In an exoskeleton's joint drive, a bearing 30 mm across lies flush in a blind seat, and this part must keep it there when the ball screw pulls on it with 2.4 kN rated and 5.3 kN peak. The face round the seat has four M3 threads on a 27 mm square about the bearing's axis and ends 20 mm from that axis on one side; the screw's 15 mm collar turns in the middle, and at the end of the stroke a 22 mm nut comes to 4.4 mm from the face. It works dry and indoors, and 240 are needed a year.

With 4.4 mm before the nut arrives, a thin flat plate is the choice: 38 x 38 mm, 3 mm thick, with a 26 mm hole. It overlaps the bearing's outer ring by 2 mm all round and leaves collar and nut free.

The pull bends it. The screws hold only the corners, so the sides between them bend as beams, and across the middle just two strips 6 mm wide are left. On each half the ring presses with 2,650 N, on average 8.9 mm from the middle, and the screws hold at 13.5, a lever of 4.6 mm. Without counting on the grip of the screw heads, 2,650 x 4.6 / (2 x 6 x 3² / 6) comes to roughly 680 MPa at the peak, and 310 at the rated pull. 301 in spring temper yields at about 1,000, so it bears both. A plate 2 mm thick and 35 mm square would be too weak for the peak: its strips would be 4.5 mm wide, and 2,650 x 4.6 / (2 x 4.5 x 2² / 6) is roughly 2,000 MPa. At 38 mm square the plate still lies within the face, and at 3 mm thick it ends 1.4 mm short of the nut.

Each screw takes 5,300 / 4 = 1.3 kN. The clearance holes are 3.4 mm, with 3.8 mm of metal outside them, and the corners have 4 mm radii. It is laser-cut complete, with no bend or thread, then tumbled and passivated.

CAD program (OpenSCAD, mm):

```openscad
// Retainer.

$fn = 96;

RETAINER = 38;
RETAINER_T = 3;
RETAINER_BORE = 26;
RETAINER_GRID = 27;  // the strips beside the bore bend at 680 MPa at 5.3 kN
RETAINER_R = 4;
CLEAR_3 = 3.4;

module grid(dx, dy) {
    for (i = [-1, 1], j = [-1, 1])
        translate([i * dx / 2, j * dy / 2])
            children();
}

module retainer_blank() {
    difference() {
        offset(r = RETAINER_R)
            square(RETAINER - 2 * RETAINER_R, center = true);
        circle(d = RETAINER_BORE);
        grid(RETAINER_GRID, RETAINER_GRID)
            circle(d = CLEAR_3);
    }
}

linear_extrude(height = RETAINER_T)
    retainer_blank();
```
